- Shows the ratings of a busbar on its front, with room for more print on the right end and the back. It must stay legible in a warm, dusty panel.
- Datum: x from the busbar's mid-length, z up from its fork tips.
- Front: a flat panel, 0.3 mm proud of the wall below it, from z 15.9 to 29.3 and out to x 43.2. Up to z 26 it runs on round the right corner.
- Right end: flat at x 44, 11 mm from front to back, vertical corners R0.7.
- Back: flat from z 15.9, but for a round tool mark 6.5 mm across and 0.1 mm deep, centred at x 22.5, z 18.8.
- A band stands proud round the end and back from z 26.5 up.
- A raised bead, 0.7 mm wide, runs up the middle (x 0) of front and back.
- No load but handling; nothing may catch a fitter's glove.
- 100,000 a year.

One piece of print has to cover three faces, so it is a flat cut strip wiped round the end. Polyester film 0.1 mm thick with its own adhesive follows the small corners and keeps its print in a warm panel. A steel-rule die cuts it from the roll.

On the front it is 12.1 mm tall, from z 16.4 to 28.5, to give the ratings more height than the tail has. At x 42.8 it steps down to z 26, so the tail passes 0.5 mm under the proud band on the end and back. The front edge starts at x 1.2, which keeps it 0.85 mm off the middle bead. On the back, the film must be pressed down into the round tool mark, or its lower edge stays unstuck there.

Two more edges need room, since cutting and laying stray by a few tenths of a millimetre. The rear edge starts at x 1.2 too, 0.85 mm off its bead; at x 0.5 it would be only 0.15 mm off, and could climb the bead and lift. The lower edge runs at z 16.4 all round, 0.5 mm above the front panel's lower edge; right on that edge, a label laid low would overhang and could catch a glove.

Free corners are rounded to 1.2 mm, because a sharp corner lifts first when a glove rubs over it.

CAD program (build123d, mm):

```python
"""Label. Rating label: tall on the front, with a lower tail round the right end and along the rear."""

from build123d import *

LENGTH = 88
DEPTH = 11
TOP = 30.3
CORNER_R = 0.7
PANEL_Z = 15.9
LABEL_Z = PANEL_Z + 0.5  # a label laid low still ends on the front panel
FILM, LABEL_X, LABEL_TOP, LABEL_WRAP_TOP, LABEL_R = 0.1, 1.2, 28.5, 26, 1.2
LABEL_END, LABEL_REAR_X, LABEL_STEP_R = 42.8, 1.2, 0.3
LABEL_FRONT = [(LABEL_END, LABEL_WRAP_TOP, LABEL_STEP_R), (LABEL_END, LABEL_TOP, LABEL_R),
               (LABEL_X, LABEL_TOP, LABEL_R), (LABEL_X, LABEL_Z, LABEL_R)]
LABEL_REAR = [(LABEL_REAR_X, LABEL_WRAP_TOP, LABEL_R), (LABEL_REAR_X, LABEL_Z, LABEL_R)]


def rounded(corners):
    """A face with these corners (x, y, radius)."""
    with BuildSketch(mode=Mode.PRIVATE) as face:
        Polygon(*[corner[:2] for corner in corners], align=None)
        for x, y, r in corners:
            if r:
                fillet(face.vertices().sort_by_distance((x, y, 0))[0], r)
    return face.sketch


end = [(LENGTH / 2 + FILM, z, 0) for z in (LABEL_Z, LABEL_WRAP_TOP)]
with BuildPart() as part:
    for y, corners in ((DEPTH / 2, LABEL_FRONT), (DEPTH + FILM, LABEL_REAR)):
        with BuildSketch(Plane.XZ.offset(-y)):
            add(rounded(end + corners))
        extrude(amount=DEPTH / 2 + FILM)
    fillet(part.edges().filter_by(Axis.Z).group_by(Axis.X)[-1], CORNER_R + FILM)
    with BuildSketch(), Locations((0, DEPTH / 2)):
        RectangleRounded(LENGTH, DEPTH, CORNER_R)
    extrude(amount=TOP, mode=Mode.SUBTRACT)

result = part.part
```
